This small shaft takes a motor's torque into the single planetary stage of a hip drive. The motor gives 2.2 Nm at the peak, and 20 Nm must come out at 95% efficiency.

Three evenly spaced planets have 34 teeth, module 0.5, 20° pressure angle, on axes 11.0 mm from the centre. The fixed ring has 78 teeth.

Along the shaft, from the inner end of its support bearing: the bearing has a 3 mm bore and spans 0 to 3 mm. The planets span 3.3 to 11.3. The rotor's hub spans 12.4 to 20.6, with a magnet closing its far end. The hub is 8 mm outside where its own bearing sits, so the shaft must leave it a wall.

The rotor goes in last, blind, with the planets already in place. Speed reaches 580 rpm, in grease. We build 4,000 drives a year.

The ratio must be at least 20 / (2.2 x 0.95) = 9.57. With a 78-tooth ring, 9 teeth give 9.67 and 10 give only 8.8, so it is 9. Three even planets also fit, since 78 + 9 divides by three.

Nine teeth would be undercut below a profile shift of 0.47; I use 0.5, which also suits the 11.0 mm axes. The tips are cut back to 5.75 mm, 0.25 mm clear of the planets' roots.

The same teeth, 16 mm long in all, run on into the hub as a spline, so one hobbing pass makes both and the hub keeps about 1.1 mm of wall. Their front ends have a 0.4 mm chamfer to find the planets' gaps. The journal is ground to 2.98 mm and slips into its bearing with retaining compound.

Torsion at the 3.75 mm root is about 210 MPa. Flank contact at the peak is about 1,470 MPa at the pitch point and reaches about 1,930 MPa lower on the sun's teeth, where one pair starts to carry alone, so 16MnCr5 gets a thin hard case over a tough core. That peak is for moments only.

The model, in CadQuery:

```python
"""Sun. Its teeth run on as a spline into the rotor hub; their chamfered ends find the planets' gaps, and the journal slips into its bearing without a press.
z runs from the drive's output face, so the bearing's inner end, the brief's 0, lies at z = 5.2."""

import math
import cadquery as cq

BOND = 0.02  # play of a seat that is closed with retaining compound
MODULE = 0.5
SUN_Z = 9
SUN_SHIFT = 0.5
BACKLASH = 0.03
SUN_D, SUN_FROM, SUN_TO, SUN_LEAD = 5.75, 8.3, 24.3, 0.4
SUN_BEARING = (3, 4.3, 7, 3)
SUN_BEARING_AT = 5.2
sin, cos, tan = (lambda a, f=f: f(math.radians(a)) for f in (math.sin, math.cos, math.tan))


def polar(r, angle):
    return r * cos(angle), r * sin(angle)


def turned(corners):
    """A solid of revolution about z through corners (radius, z)."""
    return cq.Workplane("XZ").polyline(corners).close().revolve(360, (0, 0), (0, 1))


def gear_flank(teeth, shift, root, tip, backlash, steps=5):
    """Radius and half angle of an involute tooth from root to tip, 20 degrees pressure angle."""
    base = MODULE * teeth / 2 * cos(20)
    involute = lambda r: math.degrees(math.sqrt((r / base) ** 2 - 1) - math.acos(base / r)) if r > base else 0
    half = math.degrees((math.pi / 2 + 2 * shift * tan(20) - backlash / MODULE) / teeth) + involute(MODULE * teeth / 2)
    start = max(root, base)
    return [(r, half - involute(r)) for r in [root] * (root < base) + [start + (tip - start) * (k / steps) ** 1.4 for k in range(steps + 1)]]


def gear_face(workplane, teeth, flank, first=0.0):
    """A spur gear's section with a tooth at the angle first."""
    root, tip = flank[0][0], flank[-1][0]
    section = workplane.moveTo(*polar(root, first - flank[0][1]))
    for k in range(teeth):
        rise, fall, after = ([polar(r, first + 360 * j / teeth + turn * a) for r, a in flank] for j, turn in ((k, -1), (k, 1), (k + 1, -1)))
        section = (
            section.spline(rise)
            .threePointArc(polar(tip, first + 360 * k / teeth), fall[-1])
            .spline(fall[::-1])
            .threePointArc(polar(root, first + 360 * (k + 0.5) / teeth), after[0])
        )
    return section.close()


SUN_FLANK = (SUN_Z, SUN_SHIFT, MODULE * (SUN_Z / 2 - 1.25 + SUN_SHIFT), SUN_D / 2, BACKLASH)
SUN_JOURNAL = SUN_BEARING[0] - BOND

teeth = gear_face(cq.Workplane("XY", origin=(0, 0, SUN_FROM)), SUN_Z, gear_flank(*SUN_FLANK)).extrude(SUN_TO - SUN_FROM)
lead = turned([(SUN_D / 2 - SUN_LEAD - 0.2, SUN_FROM - 0.2), (SUN_D, SUN_FROM - 0.2), (SUN_D, SUN_FROM + SUN_LEAD + SUN_D / 2)])
journal = turned([(0, SUN_BEARING_AT), (1.2, SUN_BEARING_AT), (SUN_JOURNAL / 2, SUN_BEARING_AT + 0.3), (SUN_JOURNAL / 2, SUN_FROM), (0, SUN_FROM)])

result = teeth.cut(lead).union(journal)
```
